- Stops a cold plastic water tank from sweating: water 15 °C, air 30 °C at 60% humidity.
- Datum: tank's underside, at the centre of the case front; x right, y rear, z up, mm.
- Tank: 180 x 98 at its top (z = 105), centred at y = 56, corners 9, narrowing 1° downward. A 25 wide sight rib runs forward to y = -16 and must stay visible.
- A shelf lies at z = -8. The tank stands on it on 6.8 mm legs at (±80, 18) and (±80, 78).
- Hose spigots, 15.2 mm at the root: (68, 30), (68, 70). An M8 nut, 15 across corners, at (9, 42).
- Two lagged hoses, 30 across, rise under the lower rear edge at x = -12 and 30 and bend to the rear with a radius of 26 at their middle. Their tops pass z = -8 at y = 85 and 100, and level out at z = 3 at y = 112 and 128.
- Walls in front at y = 1.2 and behind at y = 110.
- Pushed on from below; 1,500 a year.

Dew forms below about 21 °C here. Five millimetres of closed-cell foam insulates about as well as the still air outside it, so its surface settles midway between 15 and 30, at about 22.5 °C. That sets the wall, and it just fits between front and rear.

Sheet foam would need folding and taping round the corners and legs. A moulded cup goes on in one push. Its inside copies the tank, draft included, so no moist air circulates behind it. Under the tank the foam is 8 thick and fills the space down to the shelf.

The front is open where the sight rib passes, so the rib itself stays unlagged. It stays well below 21 °C and will sweat, which this cup can't prevent: the front panel's designer is asked for a gutter under its foot, from y = 1 forward to y = -17, 3 high and 28 wide to pass the front frame's opening. Its rim stays at z = -28, out of the rib's way as the tank goes in. It must drain out of the case, since in the drip tray the dew would trip the leak sensor. The model doesn't have this gutter yet. Holes of 7.2 clear the legs, 15.6 the spigots and 18 the nut. At the lower rear edge two round troughs, 28 across, follow the hoses' bends and let their soft lagging bed in. Square recesses, 28 wide and 12 high, would cut right through the 8 mm floor and bare the tank's underside over about 28 x 20 and 28 x 6; the round lagging would cover little of that, so the tank would sweat there. Even a round trough would just break through at the tank's lower edge if it were centred on the lagging. So both run 2 nearer the middle of the bend: they leave at least 1.8 of foam on the tank and squeeze the lagging by 3 at its top, which keeps the air off the thin foam. The cup ends 2 below the tank's rim, clear of the lid joint.

CAD program (CadQuery, mm):

```python
"""Tank jacket. A cup of closed-cell foam that keeps the tank from sweating"""

import math
import cadquery as cq

DRAFT = 1
TANK_Y = 56
TANK_W = 180
TANK_D = 98
TANK_H = 105
SIGHT_W = 25
SIGHT_NOSE = -16
TANK_LEG = 8
JACKET = 5
TANK_BOSSES = [(x, y) for x in (-80, 80) for y in (18, 78)]
LEVEL = (9, 42)
DRAIN_X = -12
OUT_X = 30
RETURN_X = 68
RETURN_Y = 30
PUMP_Y = 70
SPIGOTS = [(RETURN_X, PUMP_Y), (RETURN_X, RETURN_Y)]
BENDS = [(DRAIN_X, 112), (OUT_X, 128)]  # x and y of the middles of the hoses' bends
BEND_Z = -38
TROUGH_BEND = 24  # 2 less than the hoses', to leave foam under the tank's edge
TROUGH_D = 28


def tank_plan(inset, z):
    """The tank's outline with the sight rib that stands behind the level window."""
    side = TANK_W / 2 - inset
    front = TANK_Y - TANK_D / 2 + inset
    back = TANK_Y + TANK_D / 2 - inset
    corner = 9 - inset
    rib = SIGHT_W / 2 - inset
    nose = SIGHT_NOSE + SIGHT_W / 2
    root = 1.5 + inset
    return (
        cq.Workplane("XY", origin=(0, 0, z))
        .moveTo(corner - side, front)
        .lineTo(-rib - root, front)
        .tangentArcPoint((-rib, front - root), relative=False)
        .lineTo(-rib, nose)
        .threePointArc((0, nose - rib), (rib, nose))
        .lineTo(rib, front - root)
        .tangentArcPoint((rib + root, front), relative=False)
        .lineTo(side - corner, front)
        .tangentArcPoint((side, front + corner), relative=False)
        .lineTo(side, back - corner)
        .tangentArcPoint((side - corner, back), relative=False)
        .lineTo(corner - side, back)
        .tangentArcPoint((-side, back - corner), relative=False)
        .lineTo(-side, front + corner)
        .tangentArcPoint((corner - side, front), relative=False)
        .close()
        .val()
    )


def tank_form(inset):
    """Outside (inset 0) or hollow of the tank, its underside on z = 0."""
    top = tank_plan(inset, TANK_H)
    bottom = tank_plan(inset + (TANK_H - inset) * math.tan(math.radians(DRAFT)), inset)
    return (
        cq.Workplane(obj=cq.Solid.makeLoft([bottom, top], True))
        .faces("<Z")
        .edges()
        .fillet(3.5 - inset)
    )


jacket = (
    cq.Workplane("XY", origin=(0, TANK_Y, TANK_H - 2))
    .placeSketch(
        cq.Sketch().rect(TANK_W + 2 * JACKET, TANK_D + 2 * JACKET).vertices().fillet(9 + JACKET)
    )
    .extrude(2 - TANK_H - TANK_LEG, taper=DRAFT)
    .cut(tank_form(0))
)

for places, radius in ((TANK_BOSSES, 3.6), (SPIGOTS, 7.8), ([LEVEL], 9)):
    jacket = jacket.cut(
        cq.Workplane("XY", origin=(0, 0, -TANK_LEG))
        .pushPoints(places)
        .circle(radius)
        .extrude(TANK_LEG + 0.5, taper=DRAFT)
    )

for x, y in BENDS:  # the hoses' sleeves lie in these round troughs
    jacket = jacket.cut(
        cq.Workplane("XY", origin=(x, y, BEND_Z))
        .moveTo(0, TROUGH_BEND)
        .circle(TROUGH_D / 2)
        .revolve(360, (0, 0), (1, 0))
    )

result = jacket
```
